A spraying drone's landing gear is built from 18 mm aluminium tubes that meet at right angles: leg on skid, cross member on leg, brace on cross member. One connector should serve all ten joints, which makes 3,000 a year.

Datum: the axis of the through tube. The joining tube's end touches the through tube's surface, 9 mm from that axis. Neither tube is drilled, and a mechanic must be able to loosen and shift the joint with a hex key and a spanner.

The tightest place is a cross member between two legs 128 mm apart: the brace's axis is only 50 mm from the nearer leg's axis, and there is a connector on each.

In a 4 g landing a leg pushes into its joint with 250 N, and the brace pulls on its own with 260 N. Expect mud, sun, fertiliser and knocks.

At 3,000 a year a mould pays, and glass-filled nylon takes knocks and farm chemicals. A milled tee would waste most of its block.

The through part is 28 mm long and the branch reaches 35 mm from its axis. Where two meet on the cross member they need 14 + 35 = 49 mm of the 50 mm there. The ears reach 18 mm to one side, but they start 13 mm from the through tube's axis, so they pass the neighbour's branch, 11.4 mm in radius, with 1.6 mm to spare. Both bores are 18.15 mm, within 0.05 mm either way as moulded, with walls of about 2.4 mm. The through part's unslit end is a closed ring that loosening the screws can't open, so a plain 18 mm bore would leave no clearance on an 18 mm tube, and the joint might not slide on or shift. Even at 18.2 mm the slit need close by only 3.14 x 0.2 = 0.6 mm of its 1.4 mm to grip the tube.

A leg's push needs no grip, because its end stands on the through tube. The brace's pull does. A 1.4 mm slit runs down one side of the branch and on into the through bore, so two M3 screws across it pinch both tubes. At about 500 N each, with a friction of 0.2, they hold roughly 2 x 0.2 x 1,000 = 400 N against 260 N; this should be tested after a season's creep.

The screws pass plain 3.4 mm holes into lock nuts, so no thread in plastic can strip. The ears are 4.3 mm thick each, 10 mm over both and the slit, and tapered for the mould.

CAD program (build123d, mm):

```python
"""Tee. Slit down one side from the branch to the run, so that two screws pinch both tubes."""

from collections import namedtuple
from build123d import *

LEG_D = 18
TEE_BORE = LEG_D + 0.15  # within 0.05 as moulded: the run's unslit end is a closed ring, and must slide on the tube
TEE_D, TEE_L, TEE_BRANCH, TEE_SCREWS, TEE_EAR, TEE_SLIT = 23, 28, 35, [(-14, 17), (-14, 30)], 10, 1.4
CLEAR = {3: 3.4, 4: 4.5, 5: 5.5}
ON_BASE = (Align.CENTER, Align.CENTER, Align.MIN)
UP = (0, 0, 1)
OUT = (1, 0, 0)
LEFT = (0, 1, 0)
Bore = namedtuple("Bore", "at way d depth tap thread ream through", defaults=(0, 0, False, True))


def block(x, y, z, mode=Mode.ADD):
    """A box between two values on each axis."""
    with Locations((min(x), min(y), min(z))):
        Box(*(abs(b - a) for a, b in (x, y, z)), align=Align.MIN, mode=mode)


def rod(at, way, d, length, mode=Mode.ADD):
    with Locations(Plane(at, z_dir=way)):
        Cylinder(d / 2, length, align=ON_BASE, mode=mode)


def bore(at, way, d, length):
    rod(at, way, d, length, Mode.SUBTRACT)


def drill(holes):
    for h in holes:
        bore(h.at, h.way, h.d, h.depth)
        if h.tap:
            bore(h.at, h.way, h.tap, h.thread)


(x, low), (_, high) = TEE_SCREWS
with BuildPart() as tee:
    rod((-TEE_L / 2, 0, 0), OUT, TEE_D, TEE_L)
    rod((0, 0, 0), UP, TEE_D - 0.2, TEE_BRANCH)
    with BuildSketch(Plane.XZ):
        with Locations((x - 4, low - 4)):
            RectangleRounded(4 - x, high - low + 8, 3.5, align=Align.MIN)
    extrude(amount=TEE_EAR / 2, both=True, taper=2)
    bore((-TEE_L / 2, 0, 0), OUT, TEE_BORE, TEE_L)
    bore((0, 0, 0), UP, TEE_BORE, TEE_BRANCH)
    block((-TEE_L, 0), (-TEE_SLIT / 2, TEE_SLIT / 2), (0, TEE_BRANCH), Mode.SUBTRACT)
    drill([Bore((x, -TEE_EAR / 2, z), LEFT, CLEAR[3], TEE_EAR) for x, z in TEE_SCREWS])

result = tee.part
```
